Each of a drone's four folding arms must spring home at both ends of its swing and stay there. This part turns with the arm, slides along the hinge post, and rides on fixed ramps below.

Datum: hinge axis, z = 0 at the underside of the part's disc, above its lobes, with the arm at a stop; mm.
- Post through it: 5.0 to 5.1 in diameter.
- Guide in the arm's cover: a 10.36 bore with two opposite slots, 2.5 wide and 13.3 across their ends.
- Spring above: 7.2 outside, 0.8 wire, 9.0 free length. Its upper seat is at z 8.0. It should give about 11 N at a stop.
- Ramps in ABS below: four, an opposite pair for each stop, 1.4 high over 22° of turn. Between the stops the part rides 1.1 higher.
- The arm's hub is at z 3.9.
- At a stop it must resist 0.017 N m of motor reaction.
- Greased; folded by hand, outdoors.
- 240,000 a year.

It slides on ABS ramps under up to 17 N, so I choose acetal, which runs easily on ABS with a little grease. At 240,000 a year it is injection moulded.

Two lobes 1.4 mm high, with flanks over 22°, match the ramps. Their slope is 1.4 mm in 0.384 rad, or 3.65 mm per radian. With 11 N that gives 0.04 N m at a stop before friction, over twice the motor's reaction.

The disc is 10.2 mm across and 2.6 mm thick. Raised by 1.1 mm it still clears the hub by 0.2 mm. Two lugs, 2.4 mm wide and 12.2 mm across their ends, run in the cover's slots and make it turn with the arm. They are shorter than the slots, so the gate's scar can sit on a lug's end, where nothing slides.

A 7.5 mm pocket leaves 1.2 mm of floor under the spring. The spring is then 6.8 mm long at a stop.

The model, in build123d:

```python
"""Hinge cam. Turns with the arm by two lugs at its rim, and rides on the shell's ramps, greased"""

import math
from build123d import *

WALL = 1.2
DRAFT = 1.0
JOURNAL = 5.2
CAM_D, CAM_T, CAM_Z, LUG_R, LUG_W, LOBE_R = 10.2, 2.6, -1.1, 6.1, 2.4, 3.9
LOBE_H = 1.4
LOBE_TIP = 3
RAMP = 22
SPRING_D = 7.2
SPRING_Z = CAM_Z + WALL


def taper(height, degrees=DRAFT):
    return abs(height) * math.tan(math.radians(degrees))


def oblong(x0, x1, y0, y1, r=0.0):
    return [(x0, y0, r), (x1, y0, r), (x1, y1, r), (x0, y1, r)]


def centred(width, length, r=0.0, at=(0, 0)):
    return oblong(at[0] - width / 2, at[0] + width / 2, at[1] - length / 2, at[1] + length / 2, r)


def contour(corners, z=0.0, inset=0.0):
    """The closed wire round corners (x, y, radius), moved inward by inset."""
    if sum(a[0] * b[1] - a[1] * b[0] for a, b in zip(corners, [*corners[1:], corners[0]])) < 0:
        corners = corners[::-1]
    points, turns = [Vector(x, y, z) for x, y, _ in corners], []
    for k, point in enumerate(points):
        a, b = (point - points[k - 1]).normalized(), (points[(k + 1) % len(points)] - point).normalized()
        turn = math.atan2(a.cross(b).Z, a.dot(b))
        point += Vector(-a.Y - b.Y, a.X + b.X) * (inset / (1 + a.dot(b)))
        r = corners[k][2] and max(corners[k][2] - math.copysign(1, turn) * inset, 0.2)
        reach = r * math.tan(abs(turn) / 2)
        turns.append((point - a * reach, r and point + (b - a).normalized() * (r / math.cos(turn / 2) - r), point + b * reach))
    edges = []
    for (start, middle, end), (following, _, _) in zip(turns, [*turns[1:], turns[0]]):
        if isinstance(middle, Vector):
            edges.append(Edge.make_three_point_arc(start, middle, end))
        edges.append(Edge.make_line(end, following))
    return Wire(edges)


def stack(corners, *levels):
    """A ruled loft of one outline through levels (z, inset)."""
    return Solid.make_loft([contour(corners, z, inset) for z, inset in sorted(levels)], ruled=True)


def turned(profile, at=(0, 0)):
    """A solid of revolution about z from corners (radius, z) or (radius, z, corner radius)."""
    section = Face(Plane.XZ * contour([(*corner, 0)[:3] for corner in profile]))
    return Pos(*at) * Solid.revolve(section, 360, Axis.Z)


def rod(d, z0, z1, at=(0, 0)):
    return Solid.make_cylinder(d / 2, abs(z1 - z0), Plane((*at, min(z0, z1))))


def peg(d, root, tip, at=(0, 0), draft=DRAFT):
    """A boss or core pin: d at its tip, wider at its root."""
    return turned([(0, root), (d / 2 + taper(tip - root, draft), root), (d / 2, tip), (0, tip)], at)


FORWARD = Rot(90, 0, 0)  # lays z along -y, and y along +z


def lobe(half):
    """A tooth that hangs from z = 0, half degrees to each side of +x at its tip, with helical flanks."""
    section = lambda angle, z: Rot(0, 0, angle) * FORWARD * contour(oblong(1.5, 8, z, 0.4))
    return Solid.make_loft([section(way * angle, z) for way, angle, z in ((-1, half + 1.1 * RAMP, 0.1 * LOBE_H), (-1, half, -LOBE_H), (1, half, -LOBE_H), (1, half + 1.1 * RAMP, 0.1 * LOBE_H))], ruled=True)


with BuildPart() as part:
    add([turned([(0, 0), (CAM_D / 2, 0), (CAM_D / 2, CAM_T - 0.3), (CAM_D / 2 - 0.3, CAM_T), (0, CAM_T)]), stack(centred(2 * LUG_R, LUG_W), (0, 0), (CAM_T - 0.3, 0), (CAM_T, 0.3))])
    add([Rot(0, 0, angle) * lobe(LOBE_TIP) & rod(CAM_D, -2, 0) - rod(2 * LOBE_R, -3, 1) for angle in (0, 180)])
    add([rod(JOURNAL + 0.06, -1, CAM_T), peg(SPRING_D + 0.3, CAM_T + 0.1, SPRING_Z - CAM_Z)], mode=Mode.SUBTRACT)

result = part.part
```
